A toothed belt turns the hollow input shaft of a robot's forearm reducer through this part at up to 2100 rpm, with 2.8 N m at peak. Measured back from the reducer's rear face, the shaft is 38 mm across with a 29 mm bore, runs out 24 mm, and has a flat 18.5 mm from its axis between 2 and 12 mm; the belt (3 mm pitch, 249 mm long, 6 mm wide) runs between 13.5 and 21 mm, from a 36-tooth pulley 58 mm away that guides only the belt's rear edge. Posts leave a space 64 mm across, it's dry and dust-free inside, and 300 are needed annually.

Belt length and spacing settle the teeth: 249 - 2 × 58 leaves about 132 mm for half of each pulley, which is 88 teeth in all, so 52 here. The outside is then 48.9 mm, and 4.2 mm of metal remains between the grooves and the 38.02 mm bore.

The shaft's wall is only 4.5 mm, so I avoid a keyway and use its shallow flat. A hub 49 mm across and 10 mm long lies over the flat and takes one M4 set screw, with 5.5 mm of thread. It needs to press with 2.8 / (0.15 × 0.0375) = 500 N.

The other pulley guards the belt's rear edge, so this one has a single flange, 53.9 mm across, between hub and teeth. The toothed face is 7.5 mm wide for the 6 mm belt. Aluminium 6061-T6 keeps the fast side light; it's turned from bar and the grooves are milled.

The part in CadQuery (millimetres):

```python
"""J4 pulley. z runs back along the shaft, from 2 mm behind the reducer's rear face."""

import math
import cadquery as cq

LEAD_IN = 0.5
SLIP = 0.02

# Belt
pitch = 3
cord = 0.38
groove = 2
depth = 1.25
face = 7.5
flange = 1.5
rim = 2.5

# Pulley
teeth = 52
shaft = 38
hub = 49
length = 10
screw = 4


def pulley_diameter(teeth):
    return teeth * pitch / math.pi - 2 * cord


outside, start = pulley_diameter(teeth), length + flange

# Hub, flange and toothed rim, with the bore and its lead-in
wheel = (
    cq.Workplane("XY")
    .circle(hub / 2)
    .extrude(length)
    .faces(">Z")
    .workplane()
    .circle(outside / 2 + rim)
    .extrude(flange)
    .faces(">Z")
    .workplane()
    .circle(outside / 2)
    .extrude(face)
    .faces(">Z")
    .workplane()
    .hole(shaft + SLIP)
    .faces(">Z")
    .edges(cq.selectors.RadiusNthSelector(0))
    .chamfer(LEAD_IN)
)

# Belt grooves
grooves = (
    cq.Workplane("XY", origin=(0, 0, start))
    .polarArray(outside / 2 - depth + 2, 0, 360, teeth)
    .slot2D(4, groove)
    .extrude(face)
)

# Set screw hole. Threads are drawn at their major diameter.
screw_hole = (
    cq.Workplane("YZ", origin=(hub / 2, 0, length / 2))
    .circle(screw / 2)
    .extrude(-((hub - shaft) / 2 + 1))
)

result = wheel.cut(grooves).cut(screw_hole)
```
